While a draft hood is being built, its two side walls need a tie at the top to keep them 174 mm apart over their outer faces until the cover is fixed on. The walls are 0.8 mm thick, which leaves 172.4 mm between them, and their top edges are level. The cover's underside comes to rest 0.4 mm above those edges, so nothing may stand higher. A round outlet of 150 mm bore sits centrally overhead, and the tie crosses its middle; it may hide no more than a fifth of that area. It carries only the pull of handling and fitting the cover, since the vent pipe stands on the cover. In service it sits in damp flue gas at up to 200 °C. One goes into each hood, 2,000 a year.

An 18 mm strip is enough for handling loads and hides 18 x 150 mm = 27 cm² of the 177 cm² outlet, or 15%. It is 0.8 mm aluminised DX51D+AS120, which is good for 450 °C, and small enough to be laser cut from the side walls' offcuts. A galvanised coating would be wrong for this place: zinc is good for about 200 °C, which leaves no margin, and the acid condensate of damp flue gas eats it. The walls are galvanised and meet the same gas, so their designer is asked to change them to the same aluminised sheet, still 0.8 mm thick; their offcuts then suit the strap.

Both ends fold down on the brake into 22 mm tabs that lie flat against the walls. Folding down keeps the strip's top level with the wall edges, under the cover. The length over the tabs is 172 mm, so there is 0.2 mm of play at each wall for the scatter of the bends.

One spot weld in the middle of each tab fixes it, and the tab is long enough for the electrode to bear on flat sheet below the bend. The electrode leaves a dent 6 mm across and 0.15 mm deep on the tab's inner face.

The part in CadQuery (millimetres):

```python
"""Strap. Ties the side panels under the outlet, flush with their top edges."""

import cadquery as cq

T = 0.8                     # sheet thickness; aluminised steel DX51D+AS120, for damp flue gas
R = 1                       # inside radius of its bends
WIDTH = 174                 # over the side panels
WELD_PLAY = 0.2             # a side, between tab and side panel, for the brake's scatter; the electrodes close it
STRAP_W = 18
STRAP_TAB = 22
DENT_D, DENT_DEPTH = 6, 0.15  # left by the electrode in the middle of each tab
BEND = R + T                # outside radius
STRAP_L = WIDTH - 2 * (T + WELD_PLAY)


def block(length, height, radius):
    """A block standing on the tabs' lower ends, its top edges rounded across the strap."""
    return (
        cq.Workplane("XY", origin=(0, 0, -STRAP_TAB))
        .box(STRAP_W, length, height, centered=(True, True, False))
        .edges("|X and >Z")
        .fillet(radius)
    )


y = STRAP_L / 2
strap = block(STRAP_L, STRAP_TAB, BEND).cut(block(STRAP_L - 2 * T, STRAP_TAB - T, R))
dents = (
    cq.Workplane("XZ")
    .center(0, -STRAP_TAB / 2)
    .circle(DENT_D / 2)
    .extrude(y - T + DENT_DEPTH, both=True)
)

result = strap.cut(dents)
```
